Design the lid over the dirt basket of a pool robot; the owner must see through it how full the basket is. All sizes run from its hinge axis, forward and square to the lid's plane. The rear cover's knuckles fill 72.3 to 94.7 mm on each side of the middle and hold two 4 mm pins, 40 mm long; the lid swings 148 degrees by hand and stops against that cover.

Shut, it drops into a recess 271 mm wide that reaches 215 mm forward, with 49.5 mm corners and a ledge 22 mm below the axis. Under the hinge a wall of the shell, 247.6 mm wide, closes the recess; at the ledge it reaches 7 mm forward of the axis, and the lid must clear it. It must keep down the basket's screen, whose top lies 17.2 mm below the axis. A snap latch 118 mm wide goes on the front edge with two 2.9 mm screws, 48 mm either side of the middle and 190 mm forward, seated 9.5 mm below the axis. A badge of 54 by 16 mm is glued into the top, in the middle just behind the latch. Trapped air must get out under water. We need 20,000 a year.

Seeing the dirt calls for a clear plastic, and the hinge and latch for a tough one, so it is polycarbonate from a polished mould. The wall is 2.5 mm.

The foot is 268 mm wide, which leaves 1.5 mm to the recess at each side. The top is cambered, with a sunken panel in its middle. The back is open over 248 mm, to clear the shell's wall.

The hinge has a 144 mm knuckle between the cover's two and a 12 mm one outside each. They are bored 4.2 mm to turn on the pins, and slides draw the bores. Four gussets run forward from the knuckles, because there the load of the open lid enters a thin edge.

Ribs at the sides reach down to 0.4 mm above the screen: it cannot rise, yet it does not hold the lid open. The front edge has a bay for the latch, with two bosses for its screws. Their holes taper from 2.56 to 2.39 mm: polycarbonate cracks under lasting stress, and wants about 0.85 of the screw's 2.9 mm, which is 2.5 mm. Holes 0.2 mm narrower would be too tight.

The badge lies in a pocket 0.6 mm deep, its middle 189.2 mm forward. That leaves a lip 1.07 mm thick between the pocket and the latch's bay; at 190 mm it would be only 0.27 mm, and would mould badly and chip. Toward the hinge the pocket ends 0.2 mm short of the camber, so that its edge lies on the flat. Eight 2.2 mm holes near the hinge let the air out.

CAD program (CadQuery, mm):

```python
"""Lid."""

import math
import cadquery as cq

THIN = 2.5
FINE = 0.6
SMALL_PILOT = 2.5  # 0.85 of the screw's 2.9 mm, for polycarbonate
SMALL_BOSS = 6.5
KNUCKLE_R = 4
LID_PIN = 4
KNUCKLE_X0, KNUCKLE_X1, KNUCKLE_END = 72, 95, 107
LID_TOP, LID_FOOT, LID_CROWN = (126, -197, 45.5), (134, -213.5, 48), 3000  # half width, front, corner; radius across
CAMBER, CAMBER_RISE = (11, 38, 179), 8.5  # where the lid's top starts to rise, peaks and runs out
LEDGE_W = -22
LID_BACK = -3
PANEL, PANEL_W, RING_V = (86, -176, -22), (-1.5, 6.5), -107  # half width, front, back; its floor at the front and the back
LATCH_HALF = 59
LATCH_SCREW = (48, -190)
LATCH_SHELF = -9.5
BADGE, BADGE_V = (54, 16), -189.2  # between the latch's bay and the camber
DECK_HALF = 118
BASKET_W = -19.7


def tan(degrees):
    return math.tan(math.radians(degrees))


def box(x0, x1, y0, y1, r=0):
    return [(x0, y0, r), (x1, y0, r), (x1, y1, r), (x0, y1, r)]


def centred(half, y0, y1, r=0, back=None):
    back = r if back is None else back
    return [(-half, y0, r), (half, y0, r), (half, y1, back), (-half, y1, back)]


def bends(corners):
    """Each corner's point, the directions into and out of it, and its radius."""
    points = [cq.Vector(c[0], c[1]) for c in corners]
    for k, (p, c) in enumerate(zip(points, corners)):
        yield p, (p - points[k - 1]).normalized(), (points[(k + 1) % len(points)] - p).normalized(), c[2] if len(c) > 2 else 0


def inset(corners, by):
    way = math.copysign(1, sum(a[0] * b[1] - a[1] * b[0] for a, b in zip(corners, corners[1:] + corners[:1])))
    moved = []
    for p, a, b, r in bends(corners):
        q = p + cq.Vector(-a.y - b.y, a.x + b.x) * (way * by / (1 + a.dot(b)))
        moved.append((q.x, q.y, r and max(r - by * math.copysign(1, way * a.cross(b).z), 0.3)))
    return moved


def runs(corners, z=0):
    """The outline's lines (start, end) and arcs (start, middle, end) at height z."""
    turns, lift = [], cq.Vector(0, 0, z)
    for p, a, b, r in bends(corners):
        half = math.acos(max(-1, min(1, a.dot(b)))) / 2
        reach = r * math.tan(half)
        points = [p - a * reach, p + (b - a).normalized() * (r / math.cos(half) - r), p + b * reach] if r else [p]
        turns.append([q + lift for q in points])
    found = []
    for here, there in zip(turns, turns[1:] + turns[:1]):
        found += [here] * (len(here) == 3) + [[here[-1], there[0]]] * ((here[-1] - there[0]).Length > 1e-6)
    return found


def edge(run):
    return cq.Edge.makeLine(*run) if len(run) == 2 else cq.Edge.makeThreePointArc(*run)


def face(corners, z=0):
    return cq.Face.makeFromWires(cq.Wire.assembleEdges([edge(run) for run in runs(corners, z)]))


def wall_between(a, b):
    """The face between two parallel lines or two arcs: a plane, cylinder or cone where it can be."""
    if len(a) == 2:
        return cq.Face.makeFromWires(cq.Wire.makePolygon([a[0], a[1], b[1], b[0]], close=True))
    low, high = edge(a), edge(b)
    base, top = low.arcCenter(), high.arcCenter()
    if math.hypot(top.x - base.x, top.y - base.y) < 1e-6:
        axis = (a[1] - a[0]).cross(a[2] - a[1]).normalized()
        angle = math.degrees(low.Length() / low.radius())
        profile = cq.Wire.makePolygon([a[0], b[0], top, base], close=True)
        sector = cq.Solid.revolve(profile, [], angle, base, base + axis)
        return cq.Workplane(obj=sector).faces("not %PLANE").val()
    return cq.Face.makeRuledSurface(low, high)


def Lofted(low, high):
    """Straight walls between two sections (outline, height)."""
    walls = [wall_between(a, b) for a, b in zip(runs(*low), runs(*high))]
    shell = cq.Shell.makeShell([face(*low), *walls, face(*high)])
    return cq.Workplane(obj=cq.Solid.makeSolid(shell))


def Drafted(corners, z0, z1, draft=1):
    """An outline at z0, extruded to z1 with draft; it narrows toward z1."""
    return Lofted((corners, z0), (inset(corners, abs(z1 - z0) * tan(draft)), z1))


def Turned(profile):
    """A profile (radius, height) revolved about z."""
    return cq.Workplane("XZ").polyline(profile).close().revolve(360, (0, 0, 0), (0, 1, 0))


def lid_crown(wall=0):
    (start, peak, end), r = CAMBER, LID_CROWN - wall
    profile = [(0, -20), (r, -20), (r, start, 14 + wall), (r + CAMBER_RISE, peak, 120 - wall), (r, end, 60 + wall), (r, 250), (0, 250)]
    wedge = cq.Workplane(obj=face(profile)).wires().toPending().revolve(8, (0, 0, 0), (0, 1, 0))
    axis_z = THIN - LID_CROWN
    upright = cq.Plane(origin=(0, 0, axis_z), xDir=(0, 0, 1), normal=(1, 0, 0))  # radius up, height toward the front
    return cq.Workplane(obj=wedge.val().moved(upright.location)).rotate((0, 0, axis_z), (0, 1, axis_z), 4)


def lid_form(wall=0):
    top, foot = [inset(centred(half, front, LID_BACK + back, corner, 3), wall * 1.1) for (half, front, corner), back in ((LID_TOP, -0.5), (LID_FOOT, 0))]
    return Lofted((foot, LEDGE_W + 0.2), (top, THIN + CAMBER_RISE)).intersect(lid_crown(wall))


def panel_floor():
    _, front, back = PANEL
    slope = math.degrees(math.atan((PANEL_W[1] - PANEL_W[0]) / (back - front)))
    return cq.Location((0, back, PANEL_W[1]), (1, 0, 0), slope)


def lid_panel(wall=0):
    """The sunken middle of the lid, which runs out toward the hinge."""
    half, front, back = PANEL
    panel = Drafted(inset(centred(half - 1, front - back + 1, 8, 42, 2), -wall * 0.8), -wall, 8, -25)
    return cq.Workplane(obj=panel.val().moved(panel_floor()))


def badge_outline():
    return centred(BADGE[0] / 2, -BADGE[1] / 2, BADGE[1] / 2, BADGE[1] / 2 - 0.5)


screws = [(s * LATCH_SCREW[0], LATCH_SCREW[1]) for s in (-1, 1)]

lid = (
    lid_form()
    .edges()
    .filter(lambda e: e.BoundingBox().zmin > -3 and (abs(e.Center().x) > KNUCKLE_END or e.Center().y < BADGE_V))
    .fillet(2.5)
    .cut(lid_form(THIN))
    .cut(Drafted(centred(DECK_HALF + 6.2, -8, 5), 1, -25, -1).intersect(lid_crown(THIN)))
)

gusset = (
    cq.Workplane("YZ")
    .polyline([(-2, 0), (-2, -3.3), (-10, -8), (-35, -5), (-70, 4), (-70, 9), (-30, 9)])
    .close()
    .extrude(130, both=True)
    .intersect(lid_crown(1))
)  # from the knuckles forward
for s in (-1, 1):
    for x in (KNUCKLE_X0 - 3, KNUCKLE_X1 + 3):
        lid = lid.union(Drafted(box(s * x - 0.9, s * x + 0.9, -80, 5), 9, -9, FINE).intersect(gusset))

lid = lid.union(lid_panel(THIN).intersect(lid_form(1))).cut(lid_panel())

rib = centred(112, -190, 40, 40, 0)  # holds the screen down
ring = Drafted(rib, 9, BASKET_W + THIN + 0.4).cut(Drafted(inset(rib, 2.3), 9, -20, -1)).intersect(lid_form(1))
for s in (-1, 1):
    lid = lid.union(ring.intersect(Drafted(box(s * (LATCH_HALF + 2), s * 125, -200, -32), 10, -21)))
lid = lid.cut(Drafted(centred(LATCH_HALF + 0.5, -230, -198.5), 4, -25, -1))  # bay for the latch

for x0, x1 in ((-KNUCKLE_END, -KNUCKLE_X1), (-KNUCKLE_X0, KNUCKLE_X0), (KNUCKLE_X1, KNUCKLE_END)):
    knuckle = (
        cq.Workplane("YZ", origin=(x0, 0, 0))
        .circle(KNUCKLE_R)
        .extrude(x1 - x0)
        .moveTo(-3, -0.75)
        .rect(6, 2.5)
        .extrude(x1 - x0)
    )
    lid = lid.union(knuckle)
lid = lid.cut(Drafted(centred(62, -1.5, 1.5), 1.5, -5, -3))
for s in (-1, 1):
    gap = (
        cq.Workplane("XY", origin=(0, 0, -3))
        .moveTo(s * (KNUCKLE_X0 + KNUCKLE_X1) / 2, -(KNUCKLE_R + 0.4) / 2)
        .rect(KNUCKLE_X1 - KNUCKLE_X0, KNUCKLE_R + 0.4)
        .extrude(7)
    )
    pin = cq.Workplane("YZ", origin=(s * 65, 0, 0)).circle((LID_PIN + 0.2) / 2).extrude(s * (KNUCKLE_END - 65))
    lid = lid.cut(gap).cut(pin)

boss_r = SMALL_BOSS / 2
boss = Turned([(0, LATCH_SHELF), (boss_r, LATCH_SHELF), (boss_r + (0.5 - LATCH_SHELF) * tan(1), 0.5), (0, 0.5)])
# The cored hole of a thread-forming screw, with its lead-in at the shelf
r = SMALL_PILOT / 2 + 0.03
pilot = Turned([
    (0, LATCH_SHELF),
    (r + 0.5, LATCH_SHELF),
    (r, LATCH_SHELF + 0.5),
    (r - (-0.8 - LATCH_SHELF) * tan(0.55), -0.8),
    (0, -0.8),
])
for x, y in screws:
    lid = lid.union(boss.translate((x, y, 0))).cut(pilot.translate((x, y, 0)))

vents = (
    cq.Workplane("XY", origin=(0, 0, -4))
    .pushPoints([(s * 115 + a, -13 + b) for s in (-1, 1) for a in (-2, 2) for b in (-2, 2)])
    .circle(1.1)
    .extrude(9)
)  # air vents
lid = lid.cut(vents)

panel_ring = Turned([(5, -0.5), (6, 1.2), (7.2, 1.2), (8.2, -0.5)]).translate((0, RING_V - PANEL[2], 0))
lid = lid.union(cq.Workplane(obj=panel_ring.val().moved(panel_floor())))  # ring in the middle of the panel
lid = lid.cut(Drafted(inset(badge_outline(), -0.2), THIN, THIN - 0.6).translate((0, BADGE_V, 0)))

result = lid
```
